Design the near half of a mallet-struck nailer's body; the far half, of the same outline, meets it at z = 0. Origin: nose corner height, on the drive axis; y up the axis, x along the magazine (mm).

It holds:
- liner, 22 square, y 71.5–173.5; spring foot, 11 square, 2 thick, below it
- stop block 15 x 13, y 143.5–156.5, z 11.2–19.2, rising 4.5 against 16 long rubber; its 10 mm screw head is reached from outside
- 42 mm washer on y = 176; the ram, 18.7 square, passes through it and the body's top into the liner
- ratchet cartridge 84 x 27 x 17, centred (54, 135), inserted from +x, 22 wide end first; M5 cross bolt
- rail, 13.8 wide, y 61–66.5, to x = 262; pusher below it, 5.6 wide, to y = 27; cleats hang from the rail, 3 wide, to y = 13.7
- nose plates on x = -5.7: M6 at y 34 and 65, 5 mm dowel at 49.5, all z = 22
- handle fork, 30.3 inside, M5 bolts at (167, 184), (213, 145)

Loads: 40 J blows; 300 N, 150 above the bolts. 4,000 yearly.

Many seats lie around one mid-plane, so I die cast this half in aluminium A380 with every internal seat open to the parting. The deepest is only about 19 mm, and a 3° core draft costs little there. Walls are 3 mm, with ribs of 2.2 mm and more carrying the seats.

The handle's 300 N at 150 mm, shared by bolts about 60 mm apart, gives 750 N a bolt. The loop is therefore a closed box 30 mm wide once the halves meet, with a boss and a rib at each bolt.

Two 5 mm dowels cross the parting and slip into this half. They are also the datum from which the nose face is milled, because a cast face would not set the plates true to the liner. Seven M5 screws pass through this half, their heads in 11 mm counterbores, and thread into the other.

The ratchet pocket narrows at its inner end, so the cartridge goes home only one way round. Powder coat finishes the outside.

CAD program (CadQuery, mm):

```python
"""Near body."""

from math import cos, radians, sin, tan
import cadquery as cq

DRIVE_ANGLE = 45
RAM = cq.Location((0, 0, 0), (0, 0, 1), DRIVE_ANGLE)
GRIP = cq.Location((-12, 248, 0), (0, 0, 1), 5)
SLACK = 0.15  # a side: between moulded or formed faces
BODY_TOP = 176
FLOOR = 71.5
SHANK = 18.7
LINER, LINER_WALL, LINER_L = 22, 1.5, 102
GUIDE_FOOT = 11
GUIDE_FOOT_T = 2
STOP_AT = 150
STOP_HOLE_W = 12
REBOUND = 4.5
STOP_HEAD_D = 10
BLOCK_W, BLOCK_L, BLOCK_T, BLOCK_Z = 15, 13, 8, LINER / 2 + 0.2
BUFFER_L = 16
BUFFER_SQUEEZE = 0.5
BUFFER_END = STOP_AT + BLOCK_L / 2 + BUFFER_L - BUFFER_SQUEEZE
CASE_AT = (54, 135)
CASE_L = 84
CASE_W = 27
CASE_H = 8.5
CASE_SEAT = 11.2
KEY_W, KEY_L = 22, 5  # only the ratchet cartridge's narrow end goes home in its pocket
SHEAR_T = 3.8
CHANNEL_X = LINER_WALL - LINER / 2
NOSE_X = CHANNEL_X + SHEAR_T
NOSE_TOP = 85.5
NOSE_Z = 22
NOSE_SCREWS = (34, 65)
DOWEL_AT = 49.5
DOWEL_D = 5
NOSE_TAP, NOSE_DRILL, DOWEL_DRILL = 11, 12.6, 10
NOSE_HOLES = [*((y, 6, NOSE_DRILL) for y in NOSE_SCREWS), (DOWEL_AT, DOWEL_D, DOWEL_DRILL)]
RAIL_T = 1
RAIL_HALF = 5.9
RAIL_GAP = 1.8
RAIL_END = 262
RAIL_TOP = 65.5
RAIL_LIP = 62
RAIL_PIN_AT = (70, 55.5)


def on_loop(x, y, *radius):
    """A place on the handle, in the body's coordinates."""
    p = (RAM.inverse * GRIP * cq.Location((x, y, 0))).toTuple()[0]
    return (p[0], p[1], *radius)


WALL, DRAFT, CORE_DRAFT, RIB_T = 3, 2, 3, 2.2
MAG_LOW, MAG_TOP, LOOP_TOP, LOOP_HALF, LOOP_EDGE = 27, 75.5, 14, 15, 9
HOUSING = ([(-28, 30, 8), (30.5, 30, 8), (30.5, BODY_TOP, 9), (-24, BODY_TOP, 8), (-28, 128, 100)], 22, 6)
LOOP = ([(0, 12, 10), (197, 12, 10), (207, 36.5, 6), (267.5, 36.5, 53), on_loop(120, LOOP_TOP, 53), on_loop(-52, LOOP_TOP, 10),
         on_loop(-51, -20.5, 10), on_loop(-28, -20.5, 14), on_loop(-21, -17, 10), on_loop(104, -19.5, 17), (234, MAG_TOP, 17), (0, MAG_TOP, 10)], LOOP_HALF, LOOP_EDGE)
STRUT = ([(12, 153.5, 7), (12, 137, 7), (64, 137, 7), (144, 191.5, 7), (135, 207.5, 7)], 10, 6)
POCKET = ([(18, 152.5, 4), (18, 85, 4), (46.5, 117.5, 4), (81.5, 117.5, 4), (81.5, 152.5, 4)], 13.5, 3)
NOSE = ([(-10, 20, 4), (12, 20, 4), (34.5, -1, 4), (52, 16, 4), (-10, 96, 4)], 30, 2)
FINGER = ([on_loop(52, -15, 2.5), on_loop(65, -21, 10), on_loop(71, -31, 2.5), on_loop(79, -22, 14), on_loop(94, -15, 2.5), on_loop(72, -10, 2.5)], 11, 2)
LUG = ([(172, 33, 2.5), (186, 5, 6), (198, 5, 6), (204, 33, 2.5)], 7.5, 1.5)
PANEL_AT, PANEL_L, PANEL_W = (134.5, 49), 86, 19
BODY_SCREWS = [((x, y), 14) for x in (-16, 16) for y in (100, 160)] + [(on_loop(x, y), 8) for x, y in ((-30, -6.5), (76.5, -9), (129, -24))]  # place, seat
COUNTERBORE_D, BOLTS = 11, (0, 60)
MAG_RIBS = (RAIL_PIN_AT[0], 120, 170)
REGISTER = [((23, 85), 16), (on_loop(30, 0), 11.5)]  # two dowels across the parting, the datum of the nose: place, cored depth
REGISTER_D = DOWEL_D + 0.03  # a slip fit in the near half


def outline(corners, z=0):
    """A closed wire through corners (x, y, radius) at height z."""
    arcs = []
    for a, b, c in zip(corners[-1:] + corners, corners, corners[1:] + corners[:1]):
        p, r = cq.Vector(b[0], b[1]), b[2]
        u = (cq.Vector(a[0], a[1]) - p).normalized()
        v = (cq.Vector(c[0], c[1]) - p).normalized()
        half = u.getAngle(v) / 2
        arcs.append((p + u * (r / tan(half)), p + (u + v).normalized() * (r / sin(half) - r), p + v * (r / tan(half))))
    path = cq.Workplane("XY", origin=(0, 0, z)).moveTo(arcs[-1][2].x, arcs[-1][2].y)
    for start, middle, end in arcs:
        path = path.lineTo(start.x, start.y).threePointArc((middle.x, middle.y), (end.x, end.y))
    return path.close().val()


def inward(corners, by, least=2.5):
    """Counter-clockwise corners moved in by a wall; no radius falls under the least."""
    moved = []
    for a, b, c in zip(corners[-1:] + corners, corners, corners[1:] + corners[:1]):
        m, n = (cq.Vector(p[1] - q[1], q[0] - p[0]).normalized() for p, q in ((a, b), (b, c)))
        p = cq.Vector(b[0], b[1]) + (m + n) * (by / (1 + m.dot(n)))
        moved.append((p.x, p.y, max(b[2] - by, least) if m.cross(n).z > 0 else b[2] + by))
    return moved


def pad(member, inset=0):
    """The outside of a member, or with an inset the room in it: it narrows upward, its top edge rounded."""
    corners, half, edge = member
    height = half - inset
    foot = inward(corners, inset)
    top = inward(foot, height * tan(radians(CORE_DRAFT if inset else DRAFT)), 0)
    prism = cq.Workplane(obj=cq.Solid.makeLoft([outline(foot), outline(top, height)], True))
    return prism.faces(">Z").edges().fillet(max(edge - inset, 1))


def seat(x0, x1, y0, y1, depth):
    """A cored pocket from the parting, sized at its floor."""
    length, width, spread = x1 - x0, y1 - y0, 2 * depth * tan(radians(CORE_DRAFT))
    return (
        cq.Workplane("XY", origin=((x0 + x1) / 2, (y0 + y1) / 2, 0))
        .rect(length + spread, width + spread)
        .workplane(offset=depth)
        .rect(length, width)
        .loft(ruled=True)
        .val()
    )


def rib(a, b, thick=RIB_T, start=-1, height=32, angle=2.5):
    """A rib from a to b that thickens away from the parting."""
    run = cq.Vector(b[0] - a[0], b[1] - a[1], 0)
    spread = 2 * (height - start) * tan(radians(angle))
    plane = cq.Plane(origin=((a[0] + b[0]) / 2, (a[1] + b[1]) / 2, start), xDir=run.toTuple(), normal=(0, 0, 1))
    return (
        cq.Workplane(plane)
        .rect(run.Length, thick)
        .workplane(offset=height - start)
        .rect(run.Length + spread, thick + spread)
        .loft(ruled=True)
        .val()
    )


def cone(at, d, z0, z1, angle=CORE_DRAFT):
    """A boss or a cored hole, d across at z0, that widens toward z1."""
    height = abs(z1 - z0)
    return cq.Solid.makeCone(d / 2, d / 2 + height * tan(radians(angle)), height, cq.Vector(at[0], at[1], z0), cq.Vector(0, 0, z1 - z0))


def loop_pad(inset=0):
    """Loop handle and magazine, flat underneath."""
    under = cq.Plane(origin=(0, MAG_LOW + inset, 0), xDir=(1, 0, 0), normal=(0, cos(radians(CORE_DRAFT)), -sin(radians(CORE_DRAFT))))
    loop = pad(LOOP, inset).cut(cq.Workplane(under).rect(600, 600).extrude(-50))
    return loop.faces("<Y").edges("not <Z").fillet(1 if inset else 2.5)


def blended(a, b, radius):
    """Two members joined by a fillet."""
    old = cq.Compound.makeCompound(a.edges().vals() + b.edges().vals())

    def is_new(edge):
        middle = cq.Vertex.makeVertex(*edge.positionAt(0.5).toTuple())
        return edge.BoundingBox().zmax > 0.01 and old.distance(middle) > 0.001

    return a.union(b).edges().filter(is_new).fillet(radius)


def body_form():
    """The outside that both halves share, with stock on the nose."""
    frame = blended(blended(loop_pad(), pad(FINGER).union(pad(LUG)), 2), pad(HOUSING), 6)
    form = blended(blended(frame, pad(NOSE), 7), blended(pad(POCKET), pad(STRUT), 3), 2.5)
    form = form.cut(cq.Workplane(obj=rib((-45, 0), (NOSE_X - 1.6, 0), 2 * NOSE_TOP, angle=DRAFT)))
    panel = cq.Workplane("XY", origin=(*PANEL_AT, LOOP_HALF - 0.4)).rect(PANEL_L, PANEL_W).extrude(0.4).edges("|Z").fillet(2.5)
    form = form.cut(panel)
    form = form.cut(cq.Workplane().add([cone(at, COUNTERBORE_D, z, 30, 2) for at, z in BODY_SCREWS]))
    run = REBOUND - (STOP_HOLE_W - STOP_HEAD_D) / 2
    spread = 2 * 10 * tan(radians(CORE_DRAFT))
    slot = (
        cq.Workplane("XY", origin=(0, STOP_AT + run / 2, BLOCK_Z + BLOCK_T + 0.1))
        .slot2D(run + STOP_HOLE_W, STOP_HOLE_W, 90)
        .workplane(offset=10)
        .slot2D(run + STOP_HOLE_W + spread, STOP_HOLE_W + spread, 90)
        .loft(ruled=True)
    )
    return form.cut(slot)


def body_skin():
    """The half as the cover die forms it: the nut of the cartridge's cross bolt lies in it."""
    return body_form().cut(cq.Workplane(obj=cone(CASE_AT, 2 * 6.2, CASE_SEAT, CASE_SEAT + 5)))


def body_rooms():
    """The hollows that both halves share: ribbed rooms, and the seats of the mechanism."""
    case_x, case_y = CASE_AT
    half, key_x = LINER / 2 + SLACK, case_x - CASE_L / 2 + KEY_L - 0.5
    rooms = pad(HOUSING, WALL).union(loop_pad(WALL)).union(pad(STRUT, WALL)).union(pad(POCKET, WALL)).union(pad(NOSE, WALL))
    walls = [rib((-40, 42), (NOSE_X + 2, 42), 92), rib((-12, FLOOR - 2.5), (half + 2, FLOOR - 2.5), 4.8, angle=1.5)]
    walls += [rib((-32, y), (x, y), thick) for x, y, thick in ((32, 100, RIB_T), (32, 160, RIB_T), (-16, 160, 9), (-16, 100, 9))]
    walls += [rib((x, case_y + way * (CASE_W / 2 + 1.7)), (85, case_y + way * (CASE_W / 2 + 1.7)), 3.4) for x, way in ((-32, -1), (5, 1))]
    walls += [rib((5, case_y + way * (KEY_W / 2 + 1.7)), (key_x + 1, case_y + way * (KEY_W / 2 + 1.7)), 3.4) for way in (-1, 1)]
    walls += [rib((0, STOP_AT - 11), (0, BODY_TOP), BLOCK_W + 4, start=half - 1)]
    walls += [rib((x, 160), (x, BODY_TOP), 5, angle=1.5) for x in (-11.5, 11.5)]  # these carry the washer's seat and the liner's mouth
    walls += [cone(at, 9.5, -1, 30, 1.5) for at, deep in REGISTER] + [rib(REGISTER[0][0], (32, REGISTER[0][0][1]), 7)]
    walls += [rib((x, MAG_LOW), (x, MAG_TOP)) for x in MAG_RIBS]
    walls += [rib((x, y + 12), (x + 11, y - 12)) for x, y in ((82, 172), (104, 183))]
    walls += [rib(on_loop(x, -20), on_loop(x, LOOP_TOP)) for x in (*BOLTS, 30)]
    walls += [cone(at, 10, -1, 30) for at, z in BODY_SCREWS] + [cone(at, COUNTERBORE_D + 5, z - WALL, 30) for at, z in BODY_SCREWS]
    walls += [cone(on_loop(x, 0), 10.5, -1, 30) for x in BOLTS] + [cone(CASE_AT, 17, CASE_H - 1, 30)]
    walls += [rib((NOSE_X, y), (NOSE_X + deep + 3, y), d + 4, start=NOSE_Z - d / 2 - 2.5) for y, d, deep in NOSE_HOLES]
    walls += [rib((8, 62.5), (16, 62.5), 5, start=18.5), rib((-5, 78), (3, 78), 5, start=18.5), rib((8, 153.5), (24, 153.5), 4, start=11.5)]  # webs that blunt the die's wedges
    rooms = rooms.cut(cq.Workplane().add(walls))
    cores = [cone(on_loop(71.5, -21.5), 4, 8, -1), cone((43, 25.5), 6.5, 12, -1), *(cone(at, 3.5, deep, -1, 1.5) for at, deep in REGISTER)]
    rooms = rooms.union(cq.Workplane().add(cores))
    seats = [
        seat(-half, half, FLOOR, FLOOR + LINER_L + 0.4, half),
        seat(-SHANK / 2 - 0.4, SHANK / 2 + 0.4, BODY_TOP - 10, BODY_TOP + 5, SHANK / 2 + 0.4),
        seat(-10, GUIDE_FOOT / 2 + 0.1, FLOOR - GUIDE_FOOT_T, FLOOR + 5, GUIDE_FOOT / 2 + 0.1),
        seat(-BLOCK_W / 2 - 0.1, BLOCK_W / 2 + 0.1, STOP_AT - BLOCK_L / 2, BUFFER_END, BLOCK_Z + BLOCK_T + 0.1),
        *(seat(x, case_x + CASE_L / 2, case_y - w / 2 - SLACK, case_y + w / 2 + SLACK, CASE_H + SLACK) for x, w in ((4, KEY_W), (key_x, CASE_W))),
        seat(-10, RAIL_END + 10, RAIL_LIP - RAIL_T - SLACK, RAIL_TOP + RAIL_T + SLACK, RAIL_HALF + RAIL_T + SLACK),
        seat(-10, RAIL_END + 10, 4, RAIL_TOP, RAIL_GAP + RAIL_T + 0.4),
    ]
    return rooms.union(cq.Workplane().add(seats))


def body_core():
    """All that the ejector die forms."""
    holes = [cone(at, 5.5, z + 1, -1, 1.5) for at, z in BODY_SCREWS]
    holes += [cone(on_loop(x, 0), 5.4, LOOP_HALF + 1, -1, 1.5) for x in BOLTS] + [cone(CASE_AT, 5.3, CASE_SEAT + 0.1, 0, 1.5)]
    return body_rooms().union(cq.Workplane().add(holes))


body = body_skin().cut(body_core())
body = body.cut(
    cq.Workplane("XY", origin=(NOSE_X - 14, -2, 0))
    .box(14, NOSE_TOP, 40, centered=False)
    .edges("|Z")
    .fillet(6)
)

screws = [(y, NOSE_Z) for y in NOSE_SCREWS]
body = body.cut(cq.Workplane("YZ", origin=(NOSE_X, 0, 0)).pushPoints(screws).circle(3).extrude(NOSE_TAP))
body = body.cut(cq.Workplane("YZ", origin=(NOSE_X, 0, 0)).pushPoints(screws).circle(2.5).extrude(NOSE_DRILL))
body = body.cut(cq.Workplane("YZ", origin=(NOSE_X, 0, 0)).center(DOWEL_AT, NOSE_Z).circle(DOWEL_D / 2 - 0.01).extrude(DOWEL_DRILL))
body = body.cut(cq.Workplane("XY").pushPoints([at for at, deep in REGISTER]).circle(REGISTER_D / 2).extrude(DOWEL_DRILL))

result = body
```
